Front panel for the robot's display cabinet, 20 a year. Heights start at the cabinet's lower edge, widths at its centre line.

The folded side walls meet the panel 652 mm out on each side, and the lid meets it at 1,893.5 mm. A display, 1,146 wide and 904 high, is centred at 1,133 mm, flush with the front and carried from inside. Below it two doors hang side by side, each 570.5 × 669 mm, with their lower edge at 5 mm. Their hinges are screwed through the panel into 40 mm wide posts centred 595 mm out, with 4.8 mm screws at 130, 180, 499 and 549 mm. A dome camera sits at 1,680 mm: two M5 screws 38 mm to each side, and a cable in the middle.

People touch the edges when the doors are open. Rain and sun.

Display and doors take up most of the front, so what remains is a frame open at the bottom: a header 306.5 mm high and two legs 77 mm wide. One opening, 1,150 mm wide, serves both. It leaves 2 mm beside and above the display and 3 mm beside the doors.

The panel carries neither display nor doors by itself, since the hinge screws pass through into the posts. DC01 sheet of 1.5 mm is therefore enough, and it welds cleanly to side walls and lid.

Cutting the frame from one sheet keeps the opening square and avoids joints in the visible front. The hinge holes are 5.5 mm for the 4.8 mm screws. The camera gets two 5.5 mm holes and a 20 mm hole for its cable.

Hands reach the opening's edges and the feet of the legs, so these are ground to a 0.3 mm chamfer before painting. The outer sides and top stay square for welding.

CAD program (build123d, mm):

```python
"""Cabinet face. It lies flat, its front on z = 0; y is the height above the ground, with the cabinet's lower edge at y = 745."""

import math
from build123d import *

Z = Vector(0, 0, 1)
CLEAR = {3: 3.4, 4: 4.5, 5: 5.5, 6: 6.6, 8: 9, 10: 11, 12: 13.5, 16: 17.5, 4.8: 5.5}
EDGE_BREAK = 0.3  # on the cut edges of sheet that a hand meets
SKIN = 1.5
SLAT = (40, 20, 2)
DOOR_GAP = 3
HINGE_INSET = 150
DISPLAY_GAP = 2
HINGE_SCREWS_Z = (-25, 25)
CABINET_HALF, CABINET_Y, CABINET_Z, CABINET_TOP, CABINET_CHAMFER, LID_RISE = 697, -2130, 745, 2640, 45, 4.5
CABINET_OPENING = 1150
SHELF_Z = 1422
SHELF_T = 2
DISPLAY = (1146, 90, 904)
DISPLAY_Z = 1878
HEADER_Z = DISPLAY_Z + DISPLAY[2] / 2 + DISPLAY_GAP
FRONT_DOOR = ((CABINET_OPENING - 3 * DOOR_GAP) / 2, SHELF_Z - CABINET_Z - SHELF_T - 2 * DOOR_GAP)
DOME_Z = 2425
DOME_BOLT = 38
ON_BASE = (Align.CENTER, Align.CENTER, Align.MIN)


def tan(angle):
    return math.tan(math.radians(angle))


def both(half, about=0):
    return about - half, about + half


def grid(xs, ys, zs=(0,)):
    return [(x, y, z) for z in zs for y in ys for x in xs]


def boss(points, way, d, length, mode=Mode.ADD):
    with Locations(*[Plane(p, z_dir=way) for p in points]):
        Cylinder(d / 2, length, align=ON_BASE, mode=mode)


def drill(points, way, d, depth):
    boss(points, way, d, depth, Mode.SUBTRACT)


def block(xs, ys, zs, corner=0, mode=Mode.ADD):
    """A block between limits, its upright edges rounded."""
    with BuildSketch(Plane.XY.offset(min(zs))) as plan:
        with Locations((sum(xs) / 2, sum(ys) / 2)):
            size = abs(xs[1] - xs[0]), abs(ys[1] - ys[0])
            RectangleRounded(*size, corner) if corner else Rectangle(*size)
    extrude(plan.sketch, max(zs) - min(zs), mode=mode)


def break_edges(sheet, thickness, size, free=lambda middle: True):
    """Chamfers the free edges of a sheet's outline and windows on both faces. Size 0 leaves it as cut."""
    if size:
        broad = [face for face in sheet.faces() if all(abs(e.length - thickness) > 0.001 for e in face.edges())]
        rims = [e for face in broad for e in face.edges() if not e.is_closed]
        chamfer([e for e in rims if rims.count(e) == 1 and free(e.center())], size)


def hinge_screws_v(size, foot=0):
    """The heights of the screws in a door's two hinges."""
    return [foot + v + step for v in (HINGE_INSET, size[1] - HINGE_INSET) for step in HINGE_SCREWS_Z]


FRONT_DOOR_Z = CABINET_Z + SHELF_T + DOOR_GAP


def lid_z(y):
    return CABINET_TOP - SKIN + (y - CABINET_Y) * tan(LID_RISE)


edge = EDGE_BREAK

with BuildPart() as face:
    block(both(CABINET_HALF - CABINET_CHAMFER), (CABINET_Z, lid_z(CABINET_Y)), (0, SKIN))
    block(both(CABINET_OPENING / 2), (CABINET_Z, HEADER_Z), (0, SKIN), mode=Mode.SUBTRACT)
    break_edges(face, SKIN, edge, lambda middle: abs(middle.X) < CABINET_HALF - CABINET_CHAMFER - SKIN and middle.Y < DOME_Z)  # its sides are welded, the lid covers its top
    drill(grid(both((CABINET_OPENING + SLAT[0]) / 2), hinge_screws_v(FRONT_DOOR, FRONT_DOOR_Z)), Z, CLEAR[4.8], SKIN)
    drill([(0, DOME_Z, 0)], Z, 20, SKIN)
    drill(grid(both(DOME_BOLT), (DOME_Z,)), Z, CLEAR[5], SKIN)

result = face.part
```
